In a pipettor, a lapped stainless piston of 3.50 mm slides 30 mm at up to 20 mm/s through a rubber sealing ring, and this part keeps it central. From the top face of the aluminium cylinder block, a 7.00 mm counterbore goes 7 mm deep. Below it lies the ring's groove, 5.0 mm across and 1.5 mm deep, which has no roof of its own. A flat plate with 5.0 mm holes is screwed over the block's top face. The piston's head floats sideways, so side forces are small. No oil may be used near the cells. With eight channels in each pipettor, 320 are needed a year.

A dry piston needs a bearing that slides without oil, so I choose acetal. The bore is 3.53 mm, which leaves 0.03 mm of play. That keeps the piston central in its ring, so the squeeze stays nearly even all round.

The outside is 6.98 mm, an easy push fit in the counterbore. The length is 7 mm, flush with the block, so the screwed plate holds the bush down and no adhesive is needed. Its lower face also roofs the groove and keeps the ring in place. At twice the bore's diameter, the length lets the piston tilt by only about 0.03 / 7, or 0.25°.

A 0.5 mm chamfer outside at the bottom helps the bush into the block. Another in the bore at the top leads in the piston. Bore and outside must share one axis, so the piece is turned, reamed and parted off in a single chucking.

CAD program (FreeCAD, mm):

```python
"""Piston bush."""

import FreeCAD as App
import Part
from FreeCAD import Vector

PISTON = 3.5
PISTON_BUSH = (7, 7)
PISTON_PLAY = 0.03
BUSH_PLAY = 0.02
LEAD_IN = 0.5


def turned(*corners):
    """Revolves the corners (radius, z) about z."""
    points = [Vector(r, 0, z) for r, z in corners]
    face = Part.Face(Part.makePolygon(points + points[:1]))
    return face.revolve(Vector(0, 0, 0), Vector(0, 0, 1), 360)


def make_piston_bush():
    """It guides a piston, and shuts the gland of its seal."""
    inside, outside, length = (PISTON + PISTON_PLAY) / 2, (PISTON_BUSH[0] - BUSH_PLAY) / 2, PISTON_BUSH[1]
    return turned((inside, 0), (outside - LEAD_IN, 0), (outside, LEAD_IN), (outside, length), (inside + LEAD_IN, length), (inside, length - LEAD_IN))


result = make_piston_bush()
Part.show(result)
```
